The underside of a small aircraft's detachable left wing tip, 120 a year.

- Datum: x forward from the straight trailing edge, y outboard from the tip's inner end, z up from the flat underside at y 0.
- Outer shape at y 0: flat for 227.6, then an arc of radius 20 through 28°, 1 flat, and an arc of radius 4 through 62°, which ends at x 240, z 6.3. The chord shrinks evenly by 60 in 350; heights from the plane of the joint with the upper skin stay the same, so at the outer end the nose is at z 5.0 and the front of the underside at z -1.3.
- The upper skin meets it on a plane from z 0.8 at the trailing edge to z 6.3 at the nose, at y 0.
- Plywood ribs at y 0 to 6, 110 to 113 and 230 to 233 are bonded to its inside, 0.9 within the outer shape. A plate closes the tip at y 347. An aluminium joiner from the wing reaches through the first two ribs, and an aluminium tube, 8 x 1, through all three.
- Air load: about 600 Pa over the whole tip at 4 g. Rain, sun and ground contact.

This is a shallow tray, about 6 mm deep, 347 long and tapered. The joiner and the tube carry the bending, which the ribs pass to them. The two skins together take the twist, but at 4 g that is only about 0.3 MPa of shear, so this skin mostly has to keep its shape between the ribs and survive handling. It should also be cheap to replace.

Vacuum forming suits that: one simple tool, a short cycle, and a smooth nose curve that a folded sheet wouldn't give with this taper. I use ASA because it stands sun and rain, and then paint it. The draw is so shallow that the sheet thins by less than a tenth, so I start from 0.8 mm sheet. The wall stays close to 0.8 mm, which leaves 0.1 mm for glue on the ribs.

The joint with the upper skin runs through the foremost point of the nose. There the wall stands nearly square to the joint plane and nothing turns back inward, so the skin lifts straight off its tool. The trimmed edge stops 0.09 mm short of that plane, for the glue line. The outer end stops 0.1 mm short of the tip plate for the same reason.

The model, in CadQuery:

```python
"""Left tip lower.

x runs forward from the trailing edge, and y outboard from the aircraft's middle, so the skin starts at y 1000.2.
z counts up from the plane of the joint with the upper skin, which is tilted 1.3 degrees to the flat underside at the inner end.
"""

import math
import cadquery as cq

BOND, FILLER = 0.1, 0.18  # glue line, and that on the free side of a formed shell
TRIM = FILLER / 2  # a trimmed edge stops this short
CHORD = 240
TIP_CHORD = 180
KINK_Y, HALF_SPAN, SKIN = 1000, 1350, 0.8
NOSE_UNDER = [(0, 20, 28), (1, 4, 62)]  # flat, radius, angle
RIB_T = 3


def sin(angle):
    return math.sin(math.radians(angle))


def cos(angle):
    return math.cos(math.radians(angle))


def on_arc(centre, radius, heading):
    """The point of an arc to the left where the path has this heading."""
    return (centre[0] + radius * sin(heading), centre[1] - radius * cos(heading))


(_, R1, TURN1), (FLAT, R2, TURN2) = NOSE_UNDER
NOSE_X = (R1 - R2) * sin(TURN1) + FLAT * cos(TURN1) + R2
NOSE_Z = R1 - (R1 - R2) * cos(TURN1) + FLAT * sin(TURN1)
CHORD_ANGLE = math.degrees(math.atan((NOSE_Z - SKIN) / CHORD))
# the section's own plane, tilted so that the chord's plane, through both edges, lies at z 0
SECTION_PLANE = cq.Plane(
    origin=(-SKIN * sin(CHORD_ANGLE), 0, -SKIN * cos(CHORD_ANGLE)),
    xDir=(cos(CHORD_ANGLE), 0, -sin(CHORD_ANGLE)),
    normal=(0, -1, 0),
)


def skin_section(thickness):
    """The section of the lower sheet, at the centre panel's chord."""
    c1, c2 = (CHORD - NOSE_X, R1), (CHORD - R2, NOSE_Z)
    r1, r2 = R1 - thickness, R2 - thickness
    half1, half2, end = TURN1 / 2, TURN1 + TURN2 / 2, TURN1 + TURN2
    wire = (
        cq.Workplane(SECTION_PLANE)
        .moveTo(0, 0)
        .lineTo(*on_arc(c1, R1, 0))
        .threePointArc(on_arc(c1, R1, half1), on_arc(c1, R1, TURN1))
        .lineTo(*on_arc(c2, R2, TURN1))
        .threePointArc(on_arc(c2, R2, half2), on_arc(c2, R2, end))
        .lineTo(*on_arc(c2, r2, end))
        .threePointArc(on_arc(c2, r2, half2), on_arc(c2, r2, TURN1))
        .lineTo(*on_arc(c1, r1, TURN1))
        .threePointArc(on_arc(c1, r1, half1), on_arc(c1, r1, 0))
        .lineTo(0, thickness)
        .close()
        .val()
    )
    return cq.Face.makeFromWires(wire)


def narrowed(face, y):
    """A section of the centre panel, brought to the tip's chord at y, about the chord's plane."""
    scale = 1 - (1 - TIP_CHORD / CHORD) * (abs(y) - KINK_Y) / (HALF_SPAN - KINK_Y)
    return face.transformGeometry(cq.Matrix([[scale, 0, 0, 0], [0, 1, 0, y], [0, 0, 1, 0], [0, 0, 0, 1]]))


def tip_loft(face, y0, y1):
    return cq.Solid.makeLoft([narrowed(face, y).outerWire() for y in (y0, y1)], True)


TIP_SKIN_Y = (KINK_Y + 0.2, HALF_SPAN - RIB_T - BOND)

below_joint = cq.Workplane("XY", origin=(0, 0, -TRIM)).rect(4 * HALF_SPAN, 4 * HALF_SPAN).extrude(-50)

result = cq.Workplane(obj=tip_loft(skin_section(SKIN), *TIP_SKIN_Y)).intersect(below_joint)
```
